Sliding doors stand on wheels in a track 6 mm deep. Lifted too far, a door would leave it. This part fills most of the gap above the door, yet comes off by hand when the door has to be removed.

- Two guide pins rise from each door's top into a groove 10.5 mm wide in the rail above. A pin's stem is 8 mm in diameter and stands on a collar 9 mm across and 0.8 mm high.
- From collar to rail there are 8.2 mm, or 6.7 to 9.7 as the door's height is set. The pin's wider head starts 11 mm above the collar.
- The part can only be reached from the front. The next row of pins is 28.5 mm away.
- Someone pulling up on a handle with 200 N puts up to 190 N on one part.
- Dry room; 3,600 a year; no money for moulds.

It is a springy disc, 20 in diameter, with two ears at its front, pushed onto the pin's stem from the front. Wider than the groove, it meets the rail on both sides.

The thickness is 6. At 7 it would jam when the door is set high, with only 6.7 free. At 6 the door can lift 0.7 to 3.7. If a hard pull forces the clip down past the small collar, the lift grows by 0.8 to 4.5, still less than the track's depth. Pulled up by one handle, the door tilts about its far wheel. The near wheel, 75 further out than the pin, then rises 4.5 × 600 / 525 = 5.1, which leaves it 0.9 deep in the track.

Acetal springs well and slides easily. A tapered mouth narrows to 7.4, so the 8 mm stem snaps past 0.3 on each side into a seat of 7.8. A relief slot behind the seat leaves a 2.5 mm bridge that flexes.

A plain disc does not come off by hand: the door is 15 thick, so only 2.5 of the smooth, round rim stands out in front of it, and fingers have nothing to pull. The clip therefore has two ears at the front, one on each side of the bridge, each 4 wide, with 6 between them, and reaching 16 from the pin's axis. That puts 16 − 7.5 = 8.5 of them in front of the door, for finger and thumb. Squeezed together, they also help to open the mouth, and they pass the next row's clips with at least 2.5 to spare. The seat is 0.2 smaller than the stem, so that the clip grips the stem. Loose, it would swing round when the door stops hard, and take the ears out of reach or into the next row's way. Once on, it is pulled down by its ears to the collar, clear of the rail.

It is a flat outline, laser-cut from sheet, so it needs no mould. Its hold under 190 N is to be tested.

The model, in FreeCAD:

```python
"""Anti-jump clip."""

import FreeCAD as App
import Part
from FreeCAD import Vector

FIT = 0.2  # the seat is so much smaller than the stem, and grips it
GUIDE_STEM = 8
CLIP_D, CLIP_T, CLIP_BARB = 20, 6, 0.3  # snapped round a guide pin, it leaves the door about 2 of lift in its 6 deep track
CLIP_MOUTH, CLIP_RELIEF, CLIP_BRIDGE = 11, 6, 2.5
CLIP_EAR_W, CLIP_EAR_GAP, CLIP_EAR_REACH = 4, 6, 16  # the reach is from the pin's axis: 8.5 stands out in front of the door


def clip_body():
    """A disc with a mouth toward -x and two ears toward +x; the relief behind the seat leaves a bridge that springs."""
    throat, rim = GUIDE_STEM / 2 - CLIP_BARB, CLIP_D / 2
    disc = Part.makeCylinder(rim, CLIP_T).cut(Part.makeCylinder((GUIDE_STEM - FIT) / 2, CLIP_T))
    ears = [  # they start inside the disc, clear of the seat
        Part.makeBox(
            CLIP_EAR_REACH - rim / 2, CLIP_EAR_W, CLIP_T,
            Vector(rim / 2, side * (CLIP_EAR_GAP + CLIP_EAR_W) / 2 - CLIP_EAR_W / 2, 0),
        )
        for side in (-1, 1)
    ]
    relief_x = rim - CLIP_BRIDGE - CLIP_RELIEF / 2  # centre of the relief's round end
    relief = Part.makeBox(relief_x, CLIP_RELIEF, CLIP_T, Vector(0, -CLIP_RELIEF / 2, 0)).fuse(
        Part.makeCylinder(CLIP_RELIEF / 2, CLIP_T, Vector(relief_x, 0, 0))
    )
    points = [
        (0, throat), (-throat, throat), (-rim, CLIP_MOUTH / 2), (-2 * rim, CLIP_MOUTH / 2),
        (-2 * rim, -CLIP_MOUTH / 2), (-rim, -CLIP_MOUTH / 2), (-throat, -throat), (0, -throat),
    ]
    outline = Part.makePolygon([Vector(x, y, 0) for x, y in points + points[:1]])
    mouth = Part.Face(outline).extrude(Vector(0, 0, CLIP_T))
    return disc.multiFuse(ears).cut(relief).cut(mouth).removeSplitter()


result = clip_body()
Part.show(result)
```
